- The fixed body in which a robot gripper's spindle turns. Distances run from the wrist's pitch axis along the spindle.
- Two side plates, 72 mm wide, inner faces 114 mm apart, end at 205 mm. Each has four M6 countersunk holes, 20 mm either side of the centre line at 160 and 192 mm, and an 8 mm dowel at 176 mm.
- Bearings: two angular-contact, 40 × 62 × 12 mm, at 138 to 150 and 183 to 195 mm, with a spacer between them.
- Lip seal 45 × 55 × 7 mm in front. The spindle's flange begins at 207 mm.
- Gearbox behind, face at 135 mm: 62 mm spigot, 3 mm long, and four M5 screws at 37 and 28 mm from the centre lines.
- A valve on an M10 stud, 46 mm across, stands on an open face.
- Load: 294 N across the spindle at 449 mm; 50 Nm of roll.
- Rain and mud. 20 a year.

The overhung load sets the bearing forces: 294 N × 260 mm over 45 mm of spacing is 1.7 kN at the rear and 2.0 kN at the front. Both seats must therefore share one axis.

I mill the housing from a 6061 block, 114 × 72 × 70 mm, which fills the space between the side plates and stiffens them. A 62 mm bore runs in from the back to 195 mm and holds both bearings and the spacer. A 55 mm seal seat follows it. The 3.5 mm step between them stops the front bearing, and the gearbox's spigot closes the stack from behind. Both bores are cut in one set-up.

The bore leaves 5 mm of wall at the open faces, so the threads sit where the block is thick: M5 in the corners, M6 and dowels in the sides. The valve's M10 hole is 34 mm off centre, where its 12 mm depth misses the bore. Paint protects the outside.

The part in build123d (millimetres):

```python
"""Roll housing."""

from build123d import *

CHEEK_X = 57
CHEEK_W = 72
ROLL_Z = (135, 205)
CHEEK_SCREWS, CHEEK_DOWEL = [(y, z) for y in (-20, 20) for z in (160, 192)], (0, 176)
ROLL_SCREWS = [(x, y) for x in (-37, 37) for y in (-28, 28)]
ROLL_BEARING_Z = (138, 183)
ROLL_BEARING = (40, 62, 12)
CHECK_VALVE_AT = (34, 170)
STANDING, HANGING = (Align.CENTER, Align.CENTER, Align.MIN), (Align.CENTER, Align.CENTER, Align.MAX)
SIDES = (-1, 1)


def at_x(x):
    return Plane.YZ.offset(x)


def at_y(y):
    return Plane.XZ.offset(-y)


def at_z(z):
    return Plane.XY.offset(z)


def oblong(width, height, radius=0, plane=Plane.XY, at=(0, 0)):
    with BuildSketch(plane) as sketch:
        with Locations(at):
            if radius:
                RectangleRounded(width, height, radius)
            else:
                Rectangle(width, height)
    return sketch.sketch


def drill(face, spots, d, depth):
    """Holes into a face; a negative depth goes the way that the plane looks."""
    with Locations(face), Locations(*spots):
        Cylinder(d / 2, abs(depth), align=HANGING if depth > 0 else STANDING, mode=Mode.SUBTRACT)


back, front = ROLL_Z
with BuildPart() as housing:
    extrude(oblong(2 * CHEEK_X, CHEEK_W, 2, at_z(back)), front - back)
    drill(at_z(back), [(0, 0)], ROLL_BEARING[1], back - ROLL_BEARING_Z[1] - ROLL_BEARING[2])
    drill(at_z(front), [(0, 0)], 55, 10)  # seal seat
    drill(at_z(back), ROLL_SCREWS, 5, -13)
    drill(at_y(CHEEK_W / 2), [CHECK_VALVE_AT], 10, -12)
    for side in SIDES:
        drill(at_x(side * CHEEK_X), CHEEK_SCREWS, 6, side * 15)
        drill(at_x(side * CHEEK_X), [CHEEK_DOWEL], 8, side * 9)

result = housing.part
```
